Warm air leaves an outdoor cabinet downward through its floor, 55 mm above the ground. One part has to carry the fan and guard it from below.

- The floor has a 94 mm square opening. Four M3 inserts in its underside lie at ±62 and ±35 mm from the opening's centre.
- The fan is 92 mm square, 25 mm deep and weighs 100 g. Its four M4 screws stand 82.5 mm apart and go in from above.
- Fan and guard come out downward together, for service.
- No finger may reach the blades, and the air should lose little.
- Splashed water and grit are normal here. We need 4,000 a year.

A flat plate can do all of this, so I cut it by laser from 1.5 mm galvanised sheet and bend nothing. The zinc also protects the cut edges against splashes.

The plate is 140 × 104 mm. It overlaps the floor opening on every side and reaches the four inserts, where it has 3.4 mm holes. Four 5.4 mm holes on the fan's pitch take M4 clinch nuts, because 1.5 mm of sheet is too thin for a useful thread. The fan is screwed on at the bench, and the pair goes up through the floor as one unit.

Fifteen slots, 3.8 mm wide, fill a circle of 88 mm over the blades. Bars of 2.2 mm stand between them. Together they open about 38 cm². Some 31 of these lie under the fan's ring, about three fifths of its area.

The slots are this narrow to keep fingers from the blades, which run only 5 mm above the plate's underside. Eleven slots of 5.5 mm would open 3 cm² more, but a fingertip enters them, and ISO 13857 asks for 10 mm behind slots of 4 to 6 mm. Up to 4 mm of width, 2 mm of distance is enough. I stay 0.2 mm under that limit, so that the laser's tolerance doesn't carry a slot past it.

The part in build123d (millimetres):

```python
"""Fan grille."""

import math
from build123d import *

CORNERS = ((1, 1), (-1, 1), (-1, -1), (1, -1))
CLINCH = {3: (4.2, 6.3, 1.5), 4: (5.4, 7.9, 2), 5: (6.4, 8.7, 2), 6: (8.7, 11, 4)}  # shank, body, height
SINK_X = -50
OUTER_FAN_PITCH = 82.5
OUTLET, OUTLET_T, OUTLET_SCREWS = (140, 104), 1.5, [(SINK_X + a * 62, b * 35) for a, b in CORNERS]
CUT = Mode.SUBTRACT
OUTER_FAN_SPOTS = [(SINK_X + a * OUTER_FAN_PITCH / 2, b * OUTER_FAN_PITCH / 2) for a, b in CORNERS]

with BuildPart() as grille:
    with BuildSketch():
        RectangleRounded(*OUTLET, 6)
        for x in range(-42, 43, 6):
            with Locations((x, 0)):
                SlotOverall(2 * math.sqrt(44**2 - x**2), 3.8, rotation=90, mode=CUT)  # under 4 wide: no fingertip reaches the blades
        for places, d in ((OUTER_FAN_SPOTS, CLINCH[4][0]), (OUTLET_SCREWS, 3.4)):
            with Locations(*((x - SINK_X, y) for x, y in places)):
                Circle(d / 2, mode=CUT)
    extrude(amount=OUTLET_T)

result = grille.part
```
